A belt-driven guide, 80 mm deep and 100 mm high, has a pulley housing at each end, parted at half height square to the upright shaft. This part is one half, and must serve as upper or lower half at either end. Measured from joint and shaft axis, a 47 × 12 mm bearing lies at height 29 to 41, and the pulley's 68 mm flange ends at 27. The belt's back runs at radius 33 and leaves toward the guide. The guide's end, 40 mm from the axis, has M6 threads 32.5 mm to each side at height 35, and a 4 mm pin hole at 44. A coupling housing may fit the shaft's opening, with M6 screws at ±31 and ±20; a buffer bar, which the carriage may strike, takes one M5 beside the belt. An opening without the coupling housing takes a cap that snaps behind the bearing's shoulder; its head, 47 mm across and 2 mm thick, lies flush and must come out with a screwdriver. The belt pulls the shaft toward the guide with up to 4,500 N. 600 a year are required.

Parting the housing lets the shaft be fitted with its pulley and bearings in the open, then closed in. Each half carries a through hole on one side and a tapped one on the other, and its dowel holes are paired in the same way. Turned over, the part therefore mates with its own copy.

It is milled from 6061. Bearing seat, shoulder and joint dowel holes are cut in one holding from the joint, so the two seats line up. The seat is 47.02 mm, for a slip fit, and the shoulder's bore is 41 mm. Each bearing carries 2,250 N, which is 4 MPa on 47 × 12 mm.

A 72 mm round pocket leaves 3 mm over the belt's back, and with two channels it leads a new belt's end round the pulley. The wall beside the pocket is 4 mm. The belt pulls the block onto the guide, and two M6 screws in each half hold it there when the carriage strikes the buffer bar.

The model, in CadQuery:

```python
"""End block. One of two like halves of a pulley housing: the joint is on z = 0, the pulley's axis is z, the profile lies toward +x."""

import math
import cadquery as cq

X, Y, Z = cq.Vector(1, 0, 0), cq.Vector(0, 1, 0), cq.Vector(0, 0, 1)
PITCH = {3: 0.5, 4: 0.7, 5: 0.8, 6: 1, 8: 1.25, 10: 1.5, 12: 1.75}
CLEAR = {3: 3.4, 4: 4.5, 5: 5.5, 6: 6.6, 8: 9, 10: 11, 12: 13.5}
GUIDE_D = 80
GUIDE_H = 100
BLOCK_L = 80
PORT_Y = 32.5
PORT_Z = 35
WINDOW_L, WINDOW_H, WINDOW_D, BLOCK_GRIP = 28, 11, 11.5, 34
DOWEL_D, DOWEL_FIT, DOWEL_PLAY, DOWEL_SUNK, LEAD_IN = 4, 0.03, 0.03, 8, 0.5
PILOT_Z = 44
HALF_DOWEL = (34.5, 21.5)
HALF_SCREW = (-33, 32.5)
HALF_GRIP = 22
BELT_W = 50
PULLEY_L = BELT_W + 1
FLANGE_W = 1.5
SPACER_L = 2
FLANGE_Z = PULLEY_L / 2 + FLANGE_W
POCKET_D, POCKET_Z, RUN_Y, RUN_X = 72, FLANGE_Z + 1, (26.5, 35), 4  # the round wall leads a belt's end about the pulley, from one channel to the other
BEARING_D = 47
BEARING_W = 12
BEARING_Z = FLANGE_Z + SPACER_L
AXLE_END = BEARING_Z + BEARING_W
SEAT_D, SHOULDER_D, SHOULDER_Z, SHOULDER_BEVEL = BEARING_D + 0.02, 41, AXLE_END + 0.1, 1  # H7
CAP_T = 2
CAP_SEAT = 47.2
PRY_X = (-29, -22)
PRY_W = 7
PRY_D = 3.5
BAR_SCREW = (15.5, 20)
HOUSING_SCREW = (31, 20)


class Holes:
    """Like holes with their mouths at `at`, running along `way`. kind: drill, tap or ream; head: a counterbore (diameter, depth); sink: a countersink's diameter."""

    def __init__(self, at, way, d, depth, kind="drill", blind=False, head=None, sink=0):
        self.at, self.way, self.d, self.depth = at, way, d, depth
        self.kind, self.blind, self.head, self.sink = kind, blind, head, sink

    @property
    def drilled(self):
        """Diameter and depth that the drill leaves."""
        if self.kind == "tap":
            return round(self.d - PITCH[self.d] + 0.01, 1), self.depth + 3 * PITCH[self.d] * self.blind
        if self.kind == "ream":
            return round(self.d - 0.2, 1), self.depth + 1.5 * self.blind
        return self.d, self.depth


def both(*sizes):
    """All points with the given sizes to either side of the middle."""
    return [(sign * sizes[0], *rest) for sign in (-1, 1) for rest in (both(*sizes[1:]) if sizes[1:] else [()])]


def reamed(at, way, d, depth, blind=False):
    """Reamed holes with a lead-in."""
    return Holes(at, way, d, depth, "ream", blind, sink=round(d) + 2 * LEAD_IN)


BLOCK_HOLES = {
    "to profile": Holes([(-BLOCK_L / 2, y, PORT_Z) for y, in both(PORT_Y)], X, CLEAR[6], BLOCK_L, head=(10.5, BLOCK_L - BLOCK_GRIP)),
    "pilot": reamed([(BLOCK_L / 2, 0, PILOT_Z)], -X, DOWEL_D - DOWEL_FIT, DOWEL_SUNK, True),
    "bar": Holes([(BLOCK_L / 2, *BAR_SCREW)], -X, 5, 10, "tap", True),
    "housing": Holes([(x, y, GUIDE_H / 2) for x, y in both(*HOUSING_SCREW)], -Z, 6, 13, "tap", True),
    "to other half": Holes([(*HALF_SCREW, GUIDE_H / 2)], -Z, CLEAR[5], GUIDE_H / 2, head=(9.5, GUIDE_H / 2 - HALF_GRIP)),
    "from other half": Holes([(HALF_SCREW[0], -HALF_SCREW[1], 0)], Z, 5, 15, "tap", True),
    "own dowel": reamed([(*HALF_DOWEL, 0)], Z, DOWEL_D - DOWEL_FIT, DOWEL_SUNK, True),
    "other dowel": reamed([(HALF_DOWEL[0], -HALF_DOWEL[1], 0)], Z, DOWEL_D + DOWEL_PLAY, DOWEL_SUNK + 1, True),
}


def turned(points):
    """A solid of revolution about z through (diameter, z)."""
    return cq.Workplane("XZ").polyline([(d / 2, z) for d, z in points]).close().revolve(360, (0, 0, 0), (0, 1, 0))


def drill(body, patterns):
    """Cuts these holes; blind ones end in the drill's point."""
    for holes in patterns:
        core, deep = holes.drilled
        mouth = [(holes.d, 0)]
        if holes.head:
            mouth = [(holes.head[0], 0), (holes.head[0], -holes.head[1]), (holes.d, -holes.head[1])]
        if holes.sink:
            mouth = [(holes.sink, 0), (holes.d, (holes.d - holes.sink) / 2)]
        below = [(core, -holes.depth), (core, -deep)] if deep > holes.depth else []
        cutter = turned([(0, 0), *mouth, (holes.d, -holes.depth), *below, (0, -deep - holes.blind * core / 2 * math.tan(math.radians(20)))])
        along = Y if abs(holes.way.x) > 0.9 else X
        for point in holes.at:
            place = cq.Location(cq.Plane(point, along, -holes.way))
            body = body.cut(cq.Workplane(obj=cutter.val().moved(place)))
    return body


top, end, ledge = GUIDE_H / 2, BLOCK_L / 2, GUIDE_H / 2 - CAP_T
seat = [(POCKET_D, 0), (POCKET_D, POCKET_Z), (SEAT_D + 2 * LEAD_IN, POCKET_Z), (SEAT_D, POCKET_Z + LEAD_IN), (SEAT_D, SHOULDER_Z)]
shoulder = [(SHOULDER_D + 2 * SHOULDER_BEVEL, SHOULDER_Z), (SHOULDER_D, SHOULDER_Z + SHOULDER_BEVEL), (SHOULDER_D, ledge - LEAD_IN), (SHOULDER_D + 2 * LEAD_IN, ledge)]

part = cq.Workplane("XY").box(BLOCK_L, GUIDE_D, top, centered=(True, True, False)).edges("|X and >Z").fillet(2)
part = part.cut(turned([(0, 0), *seat, *shoulder, (CAP_SEAT, ledge), (CAP_SEAT, top), (0, top)]))

# a screwdriver gets under the cap here
pry = (
    cq.Workplane("XY", origin=(sum(PRY_X) / 2, 0, top - PRY_D))
    .rect(PRY_X[1] - PRY_X[0], PRY_W)
    .extrude(PRY_D)
    .edges("|Z")
    .fillet(2.5)
)
part = part.cut(pry)

run_w = RUN_Y[1] - RUN_Y[0]
for side in (-1, 1):
    run = cq.Workplane("XY", origin=(end, side * sum(RUN_Y) / 2, 0)).slot2D(2 * (end - RUN_X), run_w).extrude(POCKET_Z)
    window = cq.Workplane("XZ", origin=(end, side * GUIDE_D / 2, PORT_Z)).slot2D(2 * WINDOW_L, WINDOW_H).extrude(side * WINDOW_D)
    part = part.cut(run).cut(window)

result = drill(part, BLOCK_HOLES.values())
```
